When a robot arm overruns its base rotation, a dog on the turning part hits this block on the fixed base. The block may bend and be replaced, but it must not break off or tear out its threads.

Heights are from the floor of its seat:

- Seat: a pocket 72.2 mm wide, 16.5 mm front to back and 4 mm deep, open at the rear, with 2.8 mm corner radii in front. The block may overhang the rear by 3 mm. Two M8 threads, 15 mm deep in the cast aluminium base, lie 52 mm apart, 9.5 mm behind the pocket's front wall.
- A polyurethane pad drops over the block, with its roof resting at 43 mm, and is held by one M4 from above. Its slot will be cut to suit, but the block may be at most 14 mm wide there.
- The dog pushes sideways from either side, centred at 34.5 mm. Nothing but the padded part may stand above 25 mm.
- Energy: about 190 J with the motor's rotor, of which the pad takes 22 J.
- Indoors; 300 a year.

Most of this energy has to go into bending metal, so I want a ductile post on a stiff foot. Mild steel S235 bends a long way before it cracks. The block is milled from bar lying on its side, then painted.

The post is 12 mm wide and 18 deep. It yields fully at 18 × 12² / 4 × 225 = 146 N m. The dog pushes 15 mm above the top of the root's radius, so bending starts near 10 kN and the force climbs as the steel hardens. The pad leaves 168 J for the post. At a mean of some 215 N m, between 146 at first and 285 at 19 kN, I expect a bend of around 45° at full energy, which a test must prove. A 4.5 mm radius at the root keeps a crack from starting there.

The foot fills the 72 mm pocket, whose ends take the side thrust. Each M8 lies 62 mm from the far tipping edge, which holds its pull to 11 or 12 kN at a 19 kN hit. The bolt heads are sunk into the foot. A 1.5 mm chamfer on the foot's front ends clears the pocket's corner radii only when the block is pushed back in its bolt holes, which have 0.5 mm of play: centred on the bolts, it fouls the radii by 0.02 mm. The chamfer must grow to 2.5 mm: it then ends 3 mm from the front wall, behind the radii, and the foot bears flat on the pocket's ends.

The part in CadQuery (millimetres):

```python
"""Stop block, drawn lying on its back: y (FAR) is the height above the seat's floor, z (UP) runs from the rear face to the front, and x = 0 is the middle."""

import math
import cadquery as cq

DRILL_POINT = 140
PITCH = {3: 0.5, 4: 0.7, 5: 0.8, 6: 1, 8: 1.25, 10: 1.5}
CLEAR = {3: 3.4, 4: 4.5, 5: 5.5, 6: 6.6, 8: 9, 10: 11}
COUNTERBORE = {3: 6.2, 4: 7.8, 5: 9.2, 6: 11, 8: 14.5, 10: 18}
STOP_DEPTH = 18
STOP_FOOT = (72, 15)
STOP_POST = (12, 43)
STOP_ROOT = 4.5
STOP_EDGE = 1.5
STOP_BOLTS = 52
STOP_GRIP = 6.8


def drill_tip(d):
    return d / 2 / math.tan(math.radians(DRILL_POINT / 2))


def tapped(point, m, depth):
    """What a tapped hole down from the point takes away."""
    d = round(m - PITCH[m], 1)
    full_depth = depth + 3 * PITCH[m]
    return (
        cq.Workplane("XY", origin=point)
        .polyline([
            (0, 0),
            (m / 2, 0),
            (m / 2, -depth),
            (d / 2, -depth),
            (d / 2, -full_depth),
            (0, -full_depth - drill_tip(d)),
        ])
        .close()
        .revolve(360, (0, 0, 0), (0, 1, 0))
    )


STOP_STEP = (STOP_FOOT[0] - STOP_POST[0]) / 2 + STOP_ROOT + 0.5

stop = (
    cq.Workplane("XY")
    .box(STOP_FOOT[0], STOP_POST[1], STOP_DEPTH, centered=(True, False, False))
    .faces(">Z")
    .edges()
    .chamfer(STOP_EDGE)
)

pockets = (
    cq.Workplane("XY", origin=(0, 0, -0.5))
    .pushPoints([
        (side * (STOP_POST[0] + STOP_STEP) / 2, STOP_FOOT[1] + STOP_STEP / 2)
        for side in (-1, 1)
    ])
    .rect(STOP_STEP, STOP_STEP)
    .extrude(STOP_DEPTH + 1)
    .edges("|Z")
    .fillet(STOP_ROOT)
)
stop = stop.cut(pockets)

stop = (
    stop.copyWorkplane(cq.Workplane("ZX", origin=(0, STOP_FOOT[1], STOP_DEPTH / 2)))
    .pushPoints([(0, side * STOP_BOLTS / 2) for side in (-1, 1)])
    .cboreHole(CLEAR[8], COUNTERBORE[8], STOP_FOOT[1] - STOP_GRIP)
)

stop = stop.cut(tapped((0, STOP_POST[1], STOP_DEPTH / 2), 4, 7.5))

result = stop
```
